Here a servo's gear has to turn round a fixed hood that covers the motor's pinion. Datum: top of the hood, on the gear's axis.
- Hood: 6.8 mm in diameter, extending downward past the teeth.
- Driving pinion: 12 teeth, module 0.3, 20°, shift +0.6, at 9.0 mm centres, fully toothed from z = -4.9 to -3.35. The wheel turns at a quarter of its speed.
- The wheel carries a smaller pinion: 9 teeth, module 0.4, shift +0.55, root 3.04 mm, turned down to 4.0 mm from z = 0.1 to its shoulder at 2.1.
- Other wheels turn below z = -4.9 and above 2.5. From z = -2.8 up, only 5.8 mm of radius is free.
- The gear floats 0.1 mm up or down.
- 0.22 N·m at stall, both ways, in grease.
- Yearly need: 5,000.

The drive arrives beside the hood and leaves above it, so the wheel is a bell. Its teeth sit at the open rim and its roof grips the pinion.

The 7.3 mm bore leaves 0.25 mm round the hood, and the roof starts 0.3 mm above it, more than the 0.1 mm float. The bell is 9 mm outside, with a 0.85 mm wall, well inside the 5.8 mm radius.

A quarter of the speed gives 48 teeth; a shift of -0.6 keeps the 9.0 mm centres. The face is 1.5 mm, for 0.22 / 0.0072 = 31 N.

The 1.8 mm roof has a toothed hole, 0.02 mm tight on the pinion's flanks and tips, so torque does not rely on friction.

The piece is 16MnCr5. Outside and bore are turned in one set-up, which keeps the rim true to the hood. The roof is then broached, the teeth hobbed and the wheel case-hardened.

The part in CadQuery (millimetres):

```python
"""Second wheel. Bell-shaped, to cover the hood.

Built upward from its open rim at z = 0, which lies 4.6 mm below the top of the hood.
Names that end in _Z are heights in the servo, where the top of the hood is at 32.4.
"""

import math
import cadquery as cq

LEAD_IN = 0.3


class Gear:
    def __init__(self, module, teeth, shift, tip_d, pressure, backlash):
        self.module, self.teeth, self.shift = module, teeth, shift
        self.tip_d, self.pressure, self.backlash = tip_d, pressure, backlash


def stage(module, pinion, wheel, shift, backlash):
    """A pinion with slightly topped teeth, and its wheel."""
    return (Gear(module, pinion, shift, module * (pinion + 1.8 + 2 * shift), 20, backlash / 2),
            Gear(module, wheel, -shift, module * (wheel + 2 - 2 * shift), 20, backlash / 2))


def root_d(gear):
    return gear.module * (gear.teeth - 2.5 + 2 * gear.shift)


WHEEL_2 = stage(0.3, 12, 48, 0.6, 0.025)[1]
PINION_2 = stage(0.4, 9, 36, 0.55, 0.02)[0]
FLANK_PRESS, TIP_PRESS, ROOT_ROOM = 0.02, 0.02, 0.1  # of a spigot's teeth in their wheel
WHEEL_2_Z, WHEEL_2_H = 27.8, 1.5
BELL_D, BELL_BORE, BELL_ROOF_Z, BELL_TOP_Z = 9, 7.3, 32.7, 34.5
SPIGOT_2_D = 4


def polar(r, degrees):
    return r * math.cos(math.radians(degrees)), r * math.sin(math.radians(degrees))


def half_tooth(gear, r):
    """Half the angle, in degrees, that an involute tooth fills at radius r."""
    pressure = math.radians(gear.pressure)
    pitch_r = gear.module * gear.teeth / 2
    thick = gear.module * (math.pi / 2 + 2 * gear.shift * math.tan(pressure)) - gear.backlash
    roll = math.acos(min(pitch_r * math.cos(pressure) / r, 1))
    return math.degrees(thick / 2 / pitch_r + math.tan(pressure) - pressure - math.tan(roll) + roll)


def teeth_outline(gear):
    """Involute teeth, the first on +x."""
    tip, root, pitch = gear.tip_d / 2, root_d(gear) / 2, 360 / gear.teeth
    start = max(root, gear.module * gear.teeth / 2 * math.cos(math.radians(gear.pressure)))
    middle = 0.55 * start + 0.45 * tip
    foot, waist, crest = [half_tooth(gear, r) for r in (start, middle, tip)]
    outline = cq.Workplane("XY").moveTo(*polar(start, -foot))
    for k in range(gear.teeth):
        a = k * pitch
        outline = (
            outline
            .threePointArc(polar(middle, a - waist), polar(tip, a - crest))
            .threePointArc(polar(tip, a), polar(tip, a + crest))
            .threePointArc(polar(middle, a + waist), polar(start, a + foot))
            .threePointArc(polar(root, a + pitch / 2), polar(start, a + pitch - foot))
        )
    return outline.close()


def seat(pinion, spigot_d, height):
    """The toothed hole in a wheel. The flanks grip and the tips centre; the roots are clear."""
    teeth = Gear(pinion.module, pinion.teeth, pinion.shift, pinion.tip_d, pinion.pressure,
                 pinion.backlash + FLANK_PRESS)
    return (
        teeth_outline(teeth).extrude(height)
        .union(cq.Workplane("XY").circle((root_d(pinion) + ROOT_ROOM) / 2).extrude(height))
        .intersect(cq.Workplane("XY").circle((spigot_d - TIP_PRESS) / 2).extrude(height))
    )


wheel = (
    teeth_outline(WHEEL_2).extrude(WHEEL_2_H)
    .faces(">Z").workplane().circle(BELL_D / 2).extrude(BELL_TOP_Z - WHEEL_2_Z - WHEEL_2_H)
    .faces(">Z").edges().chamfer(LEAD_IN)
    .faces("<Z").workplane().hole(BELL_BORE, BELL_ROOF_Z - WHEEL_2_Z)
    .cut(seat(PINION_2, SPIGOT_2_D, BELL_TOP_Z - WHEEL_2_Z))
)

result = wheel
```
